The driven wheel of a 100 kg indoor robot needs its centre. Datum is the face of the spacer on the axle against which the wheel is clamped; outboard counts positive.

- Axle: 20 mm, ending at +21. It has a key 6 mm wide and 14 mm long, from +3 to +17, standing 2.5 mm proud. An M8 screw with a 32 mm washer goes into its end.
- Tyre: a rubber ring, 176 mm inside, 45 mm wide, from −38.5 to +6.5.
- Bearing housing: 58 mm across, up to −2. Screw heads round its foot reach 39.3 mm from the axis.
- Bearings: the outer one is centred at −15.

One wheel may carry 490 N, and its brake can hold 30 N m. The wheel must come off with hand tools. Two per robot, 240 a year.

The tyre has to run over the bearings, not outboard of them, so the hub is a dish. Its rim reaches back 38.5 mm round the housing and puts the tyre's middle at −16, within 1 mm of the outer bearing. The axle then sees almost no bending from the weight.

It is turned from 6061-T6 bar in two clampings. The rim is 8 mm thick, 160 mm inside, well clear of the screw heads. The web is 6.5 mm.

The boss is 40 mm across and 22 mm long, 1 mm longer than the axle's end, so the end washer clamps the hub and not the axle. The keyway is broached through. At 30 N m the key pushes with 3,000 N on 8 × 2.5 mm of straight flank, or 150 MPa, below the alloy's yield of about 275 MPa.

The part in FreeCAD (millimetres):

```python
"""Hub."""

import FreeCAD as App
import Part
from FreeCAD import Vector

TYRE_W, TRACK = 45, 390
WHEEL_R = 100
TYRE_T = 12
GEAR_X = 156
GEAR_SHAFT = 14
AXLE_BEARING = (20, 47, 14, 28.6)
SHOULDER = 11
SPACER = 8
SECOND = SHOULDER + AXLE_BEARING[2] + SPACER
CLIP = SECOND + AXLE_BEARING[2]
HUB_FACE = CLIP + SPACER
HUB_RIM, HUB_BOSS, HUB_L = 8, 40, 22
KEYS = [(5, 20, 3, GEAR_SHAFT, -12), (6, 14, 3.5, AXLE_BEARING[0], HUB_FACE + 10)]  # DIN 6885: width, length, depth, shaft, station
HUB_KEYWAY = 12.8  # DIN 6885, from the axis


def turned(profile):
    """A solid of revolution about z, from its (radius, height) corners."""
    points = [Vector(r, 0, z) for r, z in profile]
    face = Part.Face(Part.makePolygon(points + points[:1]))
    return face.revolve(Vector(0, 0, 0), Vector(0, 0, 1), 360)


def hub_profile():
    """From the face that bears on the spacer; the rim reaches back over the bearings."""
    rim, bore, boss = WHEEL_R - TYRE_T, AXLE_BEARING[0] / 2, HUB_BOSS / 2
    inner, outer = ((TRACK + side * TYRE_W) / 2 - GEAR_X - HUB_FACE for side in (-1, 1))
    return {
        "rim": [(rim - 1, inner), (rim, inner + 1)],
        "boss": [(rim, outer - 1), (rim - 1, outer), (boss + 3, outer), (boss, outer + 3), (boss, HUB_L - 1), (boss - 1, HUB_L)],
        "bore": [(bore + 0.5, HUB_L), (bore, HUB_L - 0.5), (bore, 0.5), (bore + 0.5, 0)],
        "dish": [(rim - HUB_RIM - 3, 0), (rim - HUB_RIM, -3), (rim - HUB_RIM, inner + 1), (rim - HUB_RIM + 1, inner)],
    }


hub = turned(sum(hub_profile().values(), []))
keyway = Part.makeBox(HUB_KEYWAY, KEYS[1][0], HUB_L, Vector(0, -KEYS[1][0] / 2, 0))

result = hub.cut(keyway)
Part.show(result)
```
